Liquid propane at up to 13 bar has to get from the bottom of a freezer's condenser to a filter drier near the left wall, past the fan and between two compressors. From the cabinet's centre line, the base's front wall and the room's floor, the condenser's outlet opens to the right at 75 mm right, 30 mm back and 118 mm up, and the drier opens to the right at 118 mm left, 410 mm back and 352 mm up, both with 8.2 mm bores that take 8 mm of tube. The condenser reaches 83 mm right at its outlet's height and the fan 168 mm back, the compressors' tops are 284 mm up, an oil separator 60 mm in diameter stands at 120 mm right and 474 mm back, and a sensor 70 mm long is clipped along the line close to the condenser; 2,000 lines are needed a year.

Two sockets of equal bore and a crowded base settle most of this line. It is 8 mm copper tube with a 0.8 mm wall, which enters both sockets without reducers, and a CNC bender forms it in one piece about 870 mm long. At 13 bar the wall sees 1.3 × 6.4 / 1.6 = 5.2 MPa.

Three bends are enough. The line leaves the condenser to the right, turns back at 110 mm right, rises at 410 mm back and then runs left to the drier. At 110 mm it passes 23 mm clear of the condenser's end, and its rising leg stays 30 mm in front of the oil separator. The last leg is at the drier's own height, 64 mm above the compressors' tops.

The low leg is straight for about 350 mm between its bends, so the 70 mm sensor lies flat along it. The bend radius is 16 mm, twice the diameter.

The part in OpenSCAD (millimetres):

```openscad
// High liquid line.

$fn = 96;
eps = 0.01;

COIL_Y = 30;
COIL_Z = 253;
TUBE_PITCH = 30;
TUBE_Z = [for (k = [0:9]) COIL_Z + TUBE_PITCH * (4.5 - k)];
MOUTH_X = 75;
SOCKET = 8;
JOINT_Z = 352;
EXCHANGER_AT = [-289, 420, 640];
EXCHANGER_PORTS = [86, 21];
WALL_X = EXCHANGER_AT[0] + EXCHANGER_PORTS[1];
FOOT = 50;
DRIER = 100;
FEED_Y = 410;
HIGH_LIQUID_LINE = [8, 0.8, 16, [
    [MOUTH_X - SOCKET, COIL_Y, TUBE_Z[9]],
    [110, COIL_Y, TUBE_Z[9]],
    [110, FEED_Y, TUBE_Z[9]],
    [110, FEED_Y, JOINT_Z],
    [WALL_X + FOOT + DRIER - SOCKET, FEED_Y, JOINT_Z]
]];

function unit(v) = v / norm(v);

// Places children at an origin, with their axes along x, y and z
module frame(origin, x, y, z) {
    multmatrix([
        [x[0], y[0], z[0], origin[0]],
        [x[1], y[1], z[1], origin[1]],
        [x[2], y[2], z[2], origin[2]],
        [0, 0, 0, 1]
    ])
        children();
}

// Solid rod along the axes, with square turns rounded to radius;
// over lengthens both of its ends
module rod(d, radius, corners, over = 0) {
    last = len(corners) - 1;

    // Straight runs
    for (k = [0:last - 1]) {
        u = unit(corners[k + 1] - corners[k]);
        a = corners[k] + u * (k == 0 ? -over : radius - eps);
        b = corners[k + 1] - u * (k == last - 1 ? -over : radius - eps);
        x = [u[1], u[2], u[0]];
        frame(a, x, cross(u, x), u)
            cylinder(d = d, h = norm(b - a));
    }

    // Bends
    for (k = [1:last - 1]) {
        u = unit(corners[k] - corners[k - 1]);
        v = unit(corners[k + 1] - corners[k]);
        frame(corners[k] + radius * (v - u), -v, u, cross(-v, u))
            rotate_extrude(angle = 90)
                translate([radius, 0])
                    circle(d = d);
    }
}

module pipe(d, wall, radius, corners) {
    difference() {
        rod(d, radius, corners);
        if (wall > 0)
            rod(d - 2 * wall, radius, corners, over = 1);
    }
}

pipe(HIGH_LIQUID_LINE[0], HIGH_LIQUID_LINE[1], HIGH_LIQUID_LINE[2], HIGH_LIQUID_LINE[3]);
```
